The welding cable of a robot ends at a brass inlet that is live while welding. This part holds the inlet on an earthed steel bracket. Distances are in mm from the inlet's axis and from the bracket's front face.

- The inlet's stem is 20 across and passes through to the rear, where a plastic coupling screws on, its 26 mm end against the block. Its 30 mm collar bears on the front.
- The bracket's upright ends 14 below the axis.
- Two M6 screws come through it from behind, 28 below the axis and 15 to either side. They reach 12 past its front face.
- The inlet must neither turn nor slide.
- Up to 113 V between inlet and bracket.
- The wire conduit pulls with 100 N in any direction, 90 mm behind the bracket's front face, and the inlet gets warm.
- 800 a year.

The block must insulate, stay stiff when warm and hold threads. Phenolic laminate does all three, where a thermoplastic would creep under the clamped inlet.

At 22 mm thick, the M6 screws end 10 mm short of the front face, and so of the live collar. Their holes are blind for that reason. The shortest path is at the rear, 4 mm along the surface from the stem to the bracket's upper edge, enough for 113 V if it is kept clean.

The block is 48 mm wide and 56 mm high. The stem sits in a 20 H7 bore, and an M5 set screw from the top keeps it from turning or sliding. A pull of 100 N across the conduit, 90 mm behind the block, is 9 N m. The screws lie 10 mm above the block's lower edge, so each takes 9 / 0.010 / 2 = 450 N, which is little for 12 mm of M6 thread.

It is milled from sheet in three set-ups. A plain block with one bore and three threads doesn't justify a mould at 800 a year.

The model, in build123d:

```python
"""Insulator block.

x points forward and z up. The inlet's axis is at y = 0, z = 186, and the bracket's front face at x = -186.
"""

import math
from collections import namedtuple
from build123d import *

LEAD = 0.5  # lead-in chamfer of seats and spigots
PITCH = {3: 0.5, 4: 0.7, 5: 0.8, 6: 1, 8: 1.25, 10: 1.5, 12: 1.75, 16: 2}
Flat = namedtuple("Flat", "name side level outline height")  # all within the outline comes off, down to the level
Bore = namedtuple("Bore", "name side level spots d depth fit", defaults=[False])  # fit: H7, with a lead-in
Tap = namedtuple("Tap", "name side level spots d depth fine", defaults=[0])  # fine: the pitch, if it isn't the coarse one
Sink = namedtuple("Sink", "name side level spots d depth mouth")  # drilled, and countersunk at 90 degrees
Mouth = namedtuple("Mouth", "name side level spots d depth")  # the cone that leads an O-ring into a bore


def polar(r, angle, centre=(0, 0)):
    return centre[0] + r * math.cos(math.radians(angle)), centre[1] + r * math.sin(math.radians(angle))


def corners(u0, u1, v0, v1):
    return [(u0, v0), (u1, v0), (u1, v1), (u0, v1)]


def oblong(u0, u1, v0, v1, r):
    return [(u, v, r) for u, v in corners(u0 + r, u1 - r, v0 + r, v1 - r)]


def inset(outline, by):
    return [(u, v, r - by) for u, v, r in outline]


def band(outline):
    """Start, middle and end of the arc on which the band lies on each circle."""
    normals = []
    for (u0, v0, r0), (u1, v1, r1) in zip(outline, outline[1:] + outline[:1]):
        normals.append(math.degrees(math.atan2(v1 - v0, u1 - u0) - math.acos((r0 - r1) / math.hypot(u1 - u0, v1 - v0))))
    arcs = []
    for k, (u, v, r) in enumerate(outline):
        sweep = (normals[k] - normals[k - 1]) % 360 - 360 * (r < 0)
        arcs.append([polar(r, normals[k - 1] + f * sweep, (u, v)) for f in (0, 0.5, 1)])
    return arcs


RING_LEAD_ANGLE = 18
BRACKET_T = 4
BRACKET_REAR = -190
WIRE_Z = 186  # where the wire conduit arrives
INSULATOR = (22, 48, 148, 204)  # thick, wide, from z, to z
INSULATOR_SCREWS = [(-15, 158), (15, 158)]


def way(side):
    return Vector(*[(1 if side[0] == "+" else -1) * (side[1] == a) for a in "XYZ"])


def spot(axis, level, at=(0, 0)):
    u, v = at[:2]
    return Vector({"X": (level, u, v), "Y": (u, level, v), "Z": (u, v, level)}[axis[-1]])


def seat(side, level, at=(0, 0), heading=0):
    """A place on a side of a piece: z points out of that side, x along the heading."""
    return Plane(spot(side, level, at), x_dir=spot(side, 0, polar(1, heading)), z_dir=way(side)).location


def rim(axis, level, outline):
    if len(outline) == 1:
        return Wire.make_circle(outline[0][2], Plane(seat("+" + axis[-1], level, outline[0], 17)))
    arcs = [[spot(axis, level, p) for p in arc] for arc in band(outline)]
    return Wire([e for a, b in zip(arcs, arcs[1:] + arcs[:1]) for e in (Edge.make_three_point_arc(*a), Edge.make_line(a[2], b[0]))])


def slab(axis, outline, start, end, draft=0, edge=0):
    """The outline extruded along an axis from start to end, narrowing by the draft, its far edge rounded."""
    if draft:
        far = inset(outline, abs(end - start) * math.tan(math.radians(draft)))
        solid = Solid.make_loft([rim(axis, start, outline), rim(axis, end, far)], ruled=True)
    else:
        solid = Solid.extrude(Face(rim(axis, start, outline)), spot(axis, end - start))
    if edge:
        top = solid.faces().sort_by(Axis((0, 0, 0), spot(axis, end - start)))[-1]
        solid = solid.fillet(edge, top.edges())
    return solid


def spun(profile):
    """A solid of revolution about z through points (d, z)."""
    points = [p for p, q in zip(profile, profile[1:] + profile[:1]) if p != q]
    return Solid.revolve(Face(Wire.make_polygon([(d / 2, 0, z) for d, z in points])), 360, Axis.Z)


def tap_drill(cut):
    """Diameter and depth of the hole under a thread."""
    pitch = cut.fine or PITCH[cut.d]
    return round(cut.d - pitch + 0.01, 1), cut.depth + 2 * pitch


def chips(cut):
    """The solids that one machined feature takes away."""
    if isinstance(cut, Flat):
        return [slab(cut.side, cut.outline, cut.level, cut.level + sum(way(cut.side)) * cut.height)]
    wall = [(cut.d, 0.2), (cut.d, -cut.depth)]
    if isinstance(cut, Tap):
        core, depth = tap_drill(cut)
        wall += [(core, -cut.depth), (core, -depth)]
    if isinstance(cut, Sink):
        wall[:1] = [(cut.mouth + 0.4, 0.2), (cut.d, (cut.d - cut.mouth) / 2)]
    if isinstance(cut, Mouth):
        wall[0] = (cut.d + 2 * (cut.depth + 0.2) * math.tan(math.radians(RING_LEAD_ANGLE)), 0.2)
    if isinstance(cut, Bore) and cut.fit:
        wall[:1] = [(cut.d + 2 * LEAD + 0.4, 0.2), (cut.d, -LEAD)]
    tool = spun([(0, 0.2), *wall, (0, wall[-1][1])])
    return [tool.moved(seat(cut.side, cut.level, at, 7)) for at in cut.spots]


def machine(cuts):
    """Takes machined features off the part that is being built."""
    for side in sorted({cut.side for cut in cuts}):
        add([chip for cut in cuts if cut.side == side for chip in chips(cut)], mode=Mode.SUBTRACT, clean=False)


INSULATOR_X = BRACKET_REAR + BRACKET_T
INSULATOR_OUTLINE = oblong(-INSULATOR[1] / 2, INSULATOR[1] / 2, *INSULATOR[2:], 5)
INSULATOR_CUTS = [Bore("inlet seat", "-X", INSULATOR_X, [(0, WIRE_Z)], 20, INSULATOR[0] + 1, True),
                  Tap("bracket screws", "-X", INSULATOR_X, INSULATOR_SCREWS, 6, 14),
                  Tap("set screw", "+Z", INSULATOR[3], [(INSULATOR_X + INSULATOR[0] / 2, 0)], 5, 10)]

with BuildPart() as block:
    add(slab("X", INSULATOR_OUTLINE, INSULATOR_X, INSULATOR_X + INSULATOR[0]))
    machine(INSULATOR_CUTS)

result = block.part
```
